On each side of a skid-steered sprayer a beam joins two legs and carries the drive gearbox between them.
- The legs are 50 mm square tubes with 680 mm between their facing sides. The beam must hold them rigidly.
- A gearbox plate, 150 mm along the beam and 120 mm across, is welded on top at mid-length. It reaches 37 mm inboard and 83 mm outboard of the legs' inboard faces, and will be propped from the beam.
- A drive chain pulls along the beam with up to 6.4 kN, on its lower run at 23° downward. Its sprocket's axis lies 80 mm above the beam's top, and its line 118 mm outboard of the legs' inboard faces. The pull reverses.
- Mud, water and spray reach it.
- Volume is 400 a year.

The chain pulls well outside the beam, so twisting it sideways matters more than weight. A channel of 4 mm S355, 120 mm high and 50 mm deep, lies flush with the legs and leaves its open side for ribs that prop the gearbox plate.

Sideways, 6.4 kN x 0.116 m to the web is 742 N m. Half bends the beam on each side of the plate, 371 N m on 5.3 cm³, or 70 MPa. The pull's height above the beam adds about 15 MPa. The lower run also pulls down with 6.4 kN x sin 23°, or 2.5 kN, at 0.133 m from the channel's shear centre. This twists the open channel with 330 N m, half on each side of the plate. Over the 0.27 m between plate and leg, both of which hold the flanges, that makes 165 N m x 0.27 m / 2 = 22 N m² on a sectorial modulus of 26 cm⁴, or about 85 MPa at the flanges' edges. All together it is about 170 MPa, nearly half of the yield strength. The beam holds, but the welds at the flanges' edges have only a factor of two.

It is laser cut and takes two bends with a 4 mm inside radius. The web has three pairs of holes on its middle line, of 50, 18 and 11 mm. The largest are near the legs, where the bending is far below that at mid-length.

The model, in CadQuery:

```python
"""Side beam. A channel: the web lies on z = 0. x runs along the beam, y up, and z outboard from the legs' inboard faces."""

import cadquery as cq

LEG = (50, 50, 3, 6)
GUIDE_Y = 365
BEAM_H = 120
BEAM_T = 4
BEAM_L = 2 * GUIDE_Y - LEG[0]
BEAM_HOLES = ((286, 50), (160, 18), (35, 11))

inside = (
    cq.Workplane("XY", origin=(0, 0, BEAM_T))
    .box(BEAM_L, BEAM_H - 2 * BEAM_T, LEG[0] - BEAM_T, centered=(True, True, False))
    .edges("|X and <Z")
    .fillet(BEAM_T)
)
beam = (
    cq.Workplane("XY")
    .box(BEAM_L, BEAM_H, LEG[0], centered=(True, True, False))
    .edges("|X and <Z")
    .fillet(2 * BEAM_T)
    .cut(inside)
)
for y, d in BEAM_HOLES:
    beam = beam.cut(cq.Workplane("XY").pushPoints([(-y, 0), (y, 0)]).circle(d / 2).extrude(BEAM_T))

result = beam
```
